The rear door of an outdoor switchgear cabinet has a window, so that staff can look in without opening it. Please design the part that holds the pane in the door and keeps rain out.

Take the door's outer face as datum. The door is 2 mm sheet with an opening of 250 × 185 mm and 40 mm corner radii. The acrylic pane measures 243 × 178 × 3 mm with 36.5 mm corners. It lies with its front level with the door's outer face and on the same centre as the opening.

The pane goes into this part first, and both are then pushed into the door from outside by hand. Nothing loads the window except wind and the shocks of the breaker working. The cabinet must reach IP54 in sun, driving rain and −30 to +40 °C. 400 a year.

One rubber ring can grip both pane and door, with no screws or glue. It is moulded in EPDM, which withstands sun and rain and is soft enough to strip off the mould's core.

Outside, a lip 3 mm thick covers the door by 6 mm all round, so rain has to get behind it before it meets the cut edge. The neck fills the 250 × 185 mm opening through the 2 mm sheet. Behind the sheet, a bead 4 mm deep stands out 1.5 mm. That is little enough to push through by hand, and it then holds the ring in.

The pane sits in a groove 2.5 mm wide and of its own outline. Rubber 3 mm thick overlaps its edge by 1.5 mm in front and behind, which leaves a clear view of 240 × 175 mm. Between pane and door edge lie 3.5 mm of rubber, which keep shocks and the sheet's edge off the acrylic.

To keep driving rain out, the ring must also press on both. With a neck just as long as the sheet is thick, 2 mm, and a groove just as wide as the pane, 3 mm, there is no squeeze on either, and water can creep round both edges into the cabinet. So the neck is only 1.5 mm long and the groove 2.5 mm wide. The ring then nips sheet and pane by 0.5 mm each.

The part in build123d (millimetres):

```python
"""Door window seal."""

from build123d import *

PANE_T = 3
SHEET = 2
DOOR_WINDOW = (250, 185)
NIP = 0.5  # the ring's squeeze on the sheet, and on the pane


def rounded(width, height, radius, at=(0, 0), z=0):
    with BuildSketch(Plane.XY.offset(z)) as sketch:
        with Locations(at):
            RectangleRounded(width, height, radius)
    return sketch.sketch


def door_window(grow, z):
    return rounded(DOOR_WINDOW[0] + 2 * grow, DOOR_WINDOW[1] + 2 * grow, 40 + grow, z=z)


with BuildPart() as part:
    extrude(door_window(6, 0), 3)
    extrude(door_window(0, 0), NIP - SHEET)
    extrude(door_window(1.5, NIP - SHEET), -4)
    extrude(door_window(-5, 3), NIP - 7 - SHEET, mode=Mode.SUBTRACT)
    extrude(door_window(-3.5, 0), NIP - PANE_T, mode=Mode.SUBTRACT)

result = part.part
```
